- Turns a gearbox's shaft rotation, 58 rpm, into the swing of one leg of a walking toy.
- x runs along the shaft from the gearbox's middle.
- Shaft: steel hexagon, 2.5 mm across flats, ending at x = 22, with grooves 0.8 mm wide and 2.3 mm in diameter from x = 13 and x = 17.
- Bearing: a plain 6.9 mm hole in the ABS gear case, x = 10.7 to 15.0, greased. The crank is also the shaft's journal.
- Inner end at x = 10, where a clutch spring may push outward with up to 8.8 N.
- Leg lever: a 3 mm plate at x = 24 to 27, pivoted 25 mm below the shaft, with an upright slot 4.25 mm wide. It must swing 9.2° each way.
- Loads: 54 N mm from the shaft; 32 N from the lever, toward or away from the shaft's axis, when a child pushes the leg at the end of its swing.
- 200,000 a year, two in each toy.

The swing sets the throw: 25 × sin 9.2° = 4 mm. Journal, disc and pin are one acetal moulding, which runs in the ABS case without a separate bush.

The journal is 6.8 mm, and a shoulder at x = 15.2 sets the end position. A 2.41 mm hexagon bore, 12 mm long, is pressed on the shaft. Acetal creeps into the shaft's grooves and holds against the spring.

The disc ends at x = 23.6, 0.4 mm short of the lever. From it a 4 mm pin reaches past the lever to x = 27.6. The pin is cored with a 1.5 mm hole to avoid a thick lump that would sink. At its root, 32 N at the lever's far edge gives 32 × 3.4/6.2 = 18 MPa, well under acetal's 60 or so.

Everything lies along x, so the mould simply opens at the disc.

The part in FreeCAD (millimetres):

```python
"""Crank."""

import math
import FreeCAD as App
import Part
from FreeCAD import Vector

X = Vector(1, 0, 0)
DRAFT = 1.0
THROW = 4
SHAFT_AF, SHAFT_LENGTH = 2.5, 44
JOURNAL_D = 6.8
JOURNAL_X = (10, 15.2)
CRANK_DISC_X = (21, 23.6)
CRANK_PIN_D = 4
LEVER_X = (24, 27)


def turned(*points, at=Vector(0, 0, 0)):
    """A solid of revolution about an axis along x, from points (radius, height)."""
    spots = [at + Vector(h, 0, r) for r, h in points]
    face = Part.Face(Part.makePolygon(spots + spots[:1]))
    return face.revolve(at, X, 360)


def rod(at, way, d, length, draft=0.0):
    """A round rod; with draft it widens along its way."""
    if draft:
        return Part.makeCone(d / 2, d / 2 + length * math.tan(math.radians(draft)), length, at, way)
    return Part.makeCylinder(d / 2, length, at, way)


def hexagon(af, x0, x1):
    r = af / math.sqrt(3)
    corners = [Vector(x0, r * math.cos(k * math.pi / 3), r * math.sin(k * math.pi / 3)) for k in range(6)]
    return Part.Face(Part.makePolygon(corners + corners[:1])).extrude(Vector(x1 - x0, 0, 0))


def make_crank():
    """Journal, shoulder, disc and pin, pressed on the hexagon."""
    (inner, shoulder), (disc, face), r = JOURNAL_X, CRANK_DISC_X, JOURNAL_D / 2
    crank = turned((0, inner), (r - 0.3, inner), (r - 0.05, inner + 0.3), (r, shoulder), (r + 0.7, shoulder), (r + 0.8, disc), (THROW + 2.6, disc), (THROW + 2.65, face), (0, face))
    pin = turned((0, face), (CRANK_PIN_D / 2, face), (CRANK_PIN_D / 2 - 0.04, LEVER_X[1] + 0.2), (CRANK_PIN_D / 2 - 0.35, LEVER_X[1] + 0.6), (0, LEVER_X[1] + 0.6), at=Vector(0, 0, THROW))
    crank = crank.fuse(pin).removeSplitter()
    crank = crank.cut(rod(Vector(LEVER_X[1] + 0.6, 0, THROW), -X, 1.5, 4, -DRAFT))
    for tool in (
        hexagon(SHAFT_AF - 0.09, inner, SHAFT_LENGTH / 2),
        rod(Vector(inner + 0.5, 0, 0), -X, SHAFT_AF - 0.1, 0.5, 35),
        rod(Vector(SHAFT_LENGTH / 2, 0, 0), X, 2, 2),
    ):
        crank = crank.cut(tool)
    return crank.removeSplitter()


result = make_crank()
Part.show(result)
```
